Design the right side of a light-tight steel chamber. x is from the centre line, y rearward from the front seam, z up from the bench, in mm.

The inner face must be at x = 196 up to z = 540, then lean in to meet a roof at x = 120, z = 740. It meets a deck at z = 93.2, a front plate at y = 1.2 and a back plate at y = 285. The deck's M4 screws are at x = 177, y = 40 and 250.

A drawer slide takes M4 screws at z = 158, y = 39, 135 and 231. It carries half of a drawer that weighs 9 kg loaded, whose centre comes out to y = -115. A lamp bar sits on the slope, 45 from the bend measured up the slope (z = 582), with M4 screws at y = 37 and 233. Two switches, the upper one inside the chamber and the lower one outside, need M3 posts at (y, z) = (14.8, 382.6), (25.1, 404.8), (14.8, 202.6) and (25.1, 224.8). Wires cross at y = 70, z = 460 through a 12 mm grommet hole, and need five tie points. 1,500 a year.

The drawer sets the load. With 44 N at y = -115, the front slide screw carries 44 x (231 + 115)/(231 - 39) = 79 N, mostly as shear along the sheet. That is light work for 1.21 mm DC01, laser cut, bent and powder coated.

One blank makes the upright, the leaning part and the laps to deck, front and back. A foot turns inward to x = 168 to lie on the deck and take its screws. The front lap turns outward, which leaves the drawer's side of the front corner free. The rear lap turns inward. Both are 16 mm wide, enough for spot welds.

The front and rear laps are split at the lean, with about 4 mm of relief to either side, because a flange can't follow that bend. The small gaps need sealing afterwards.

Slide, lamp and cable ties use pressed-in fasteners in 5.4 mm holes, and the switch posts use 4.2 mm holes. The sloping part stops 2 mm short of the roof's corner.

The model, in build123d:

```python
"""Right wall."""

import math
from build123d import *

CUT = Mode.SUBTRACT
UP = (0, 0, 1)
AFT = (0, 1, 0)
T = 1.21
BEND, LAP = 2 * T, 16
PLINTH_TOP = 92
LEDGE = 168
FLOOR = PLINTH_TOP + T
HALF, DEEP, EAVES, ROOF, ROOF_HALF = 196, 285, 540, 740, 120  # the chamber inside
LEAN, SLOPE = math.degrees(math.atan2(HALF - ROOF_HALF, ROOF - EAVES)), math.hypot(HALF - ROOF_HALF, ROOF - EAVES)


def outline(points, grow=0):
    """A face through corners (x, y, radius); a point without a radius is the middle of an arc."""
    if sum(p[0] * q[1] - p[1] * q[0] for p, q in zip(points, points[1:] + points[:1])) < 0:
        points = points[:1] + points[:0:-1]
    ring = points + points[:1]
    wire = Wire([Edge.make_line(p[:2], q[:2]) if len(q) == 3 else Edge.make_three_point_arc(p[:2], q, ring[k + 2][:2])
                 for k, (p, q) in enumerate(zip(ring, ring[1:])) if len(p) == 3])
    face = Face(wire.offset_2d(grow, Kind.INTERSECTION) if grow else wire)
    for x, y, r in (p for p in points if len(p) == 3 and p[2]):
        face = face.fillet_2d(r + grow, [face.vertices().sort_by_distance((x, y, 0))[0]])
    return face


def slab(points, z0, z1, plane=Plane.XY, grow=0):
    return Solid.extrude(plane.offset(z0) * outline(points, grow), plane.z_dir * (z1 - z0))


def holes(places, d, long=16):
    return [p * Solid.make_cylinder(d / 2, long, Plane.XY.offset(-long / 2)) for p in places]


def strip(path, z0, z1, plane, t=T):
    """Sheet bent along a path, with the metal on its left, from z0 to z1 across."""
    ways = [(Vector(q) - Vector(p)).normalized() for p, q in zip(path, path[1:])]
    near, far = [], []
    for p, a, b in zip(path, ways[:1] + ways, ways + ways[-1:]):
        turn, out = a.cross(b).Z, Vector(p) + Vector(0, 0, 1).cross(a + b) * t / (1 + a.dot(b))
        near.append((*p, 0 if a is b else 2 * t if turn > 0 else t))
        far.append((out.X, out.Y, 0 if a is b else t if turn > 0 else 2 * t))
    return slab(near + far[::-1], z0, z1, plane)


def sheet(parts, *cuts):
    """One blank: its panels and flanges, less the openings and holes."""
    with BuildPart() as part:
        add(parts)
        for cut in cuts:
            add(cut, mode=CUT)
    return part.part


def clear(*names, d=4.5):
    return holes([p for name in names for p in PLACES[name]], d, 14)


def seats(host):
    """The holes of what is pressed into a piece."""
    return [hole for name, (where, d) in PRESSED_IN.items() if where == host for hole in holes(PLACES[name], d, 8)]


def make_wall(side):
    """A side of the chamber: upright, then leaning in, with laps to the deck, the front plate and the back plate."""
    short, slope = SLOPE - 2, Plane((HALF, 0, EAVES), x_dir=AFT, z_dir=(ROOF_HALF - HALF, 0, ROOF - EAVES))
    top = slope.origin + slope.z_dir * short
    laps = [(DEEP - T, LAP - T), (DEEP - T, 0), (T, 0), (T, -LAP)]
    wall = sheet([strip([(LEDGE, FLOOR), (HALF + T, FLOOR), (HALF + T, EAVES + T * math.tan(math.radians(LEAN / 2))), tuple(top - slope.y_dir * T)[::2]], BEND - DEEP, -T - BEND, Plane.XZ),
                  strip(laps, FLOOR + 4, EAVES - 4, Plane((HALF, 0, 0), x_dir=AFT, z_dir=UP)), strip(laps, 4, short - 4, slope)])
    if side < 0:
        return sheet(wall.mirror(Plane.YZ), seats("Wall"), clear("Deck screw"))
    return sheet(wall, seats("Wall"), seats("Right wall"), clear("Deck screw"), clear("Grommet", d=GROMMET[0]))


GROMMET = (12, 8)
P = PLACES = {name: [Pos()] for name in ("Plinth", "Socket panel", "Deck", "Front plate", "Right wall", "Left wall", "Roof", "Back plate", "Slider guide", "Mast", "Camera arm",
                                         "Camera channel", "Door plate", "Tray", "Drawer plate", "Cover", "Reflector", "UV glass", "Glass frame", "Glass pad", "Glass joint",
                                         "Sill rail", "Jamb plate", "Stay", "Stay bracket", "Front bead", "Rear bead", "Floor bead")}
PRESSED_IN = {  # the piece that each is pressed into, and its hole
    "Foot nut": ("Plinth", 8.7), "Plinth nut": ("Plinth", 5.4), "Earth stud": ("Plinth", 4), "Board standoff": ("Socket panel", 4.2), "Inlet nut": ("Socket panel", 4.2),
    "Shelf nut": ("Socket panel", 5.4), "Shelf mount": ("Socket panel", 5.4), "Panel stud": ("Socket panel", 4), "Clip standoff": ("Deck", 7.1), "Deck stud": ("Deck", 4),
    "Front nut": ("Front plate", 5.4), "Wall nut": ("Wall", 5.4), "Switch standoff": ("Right wall", 4.2), "Wall mount": ("Right wall", 5.4), "Roof nut": ("Roof", 5.4),
    "Back nut": ("Back plate", 5.4), "Back mount": ("Back plate", 5.4), "Mast nut": ("Mast", 5.4), "Knob nut": ("Camera arm", 8.7), "Guide stud": ("Camera arm", 6),
    "Door nut": ("Door plate", 4.2), "Stay stud": ("Stay", 4), "Drawer nut": ("Drawer plate", 4.2),
    "Tray nut": ("Tray", 5.4), "Cut-out nut": ("Tray", 4.2), "Tray mount": ("Tray", 5.4), "Reflector standoff": ("Tray", 7.1), "Tray stud": ("Tray", 4)}

result = make_wall(1)
```
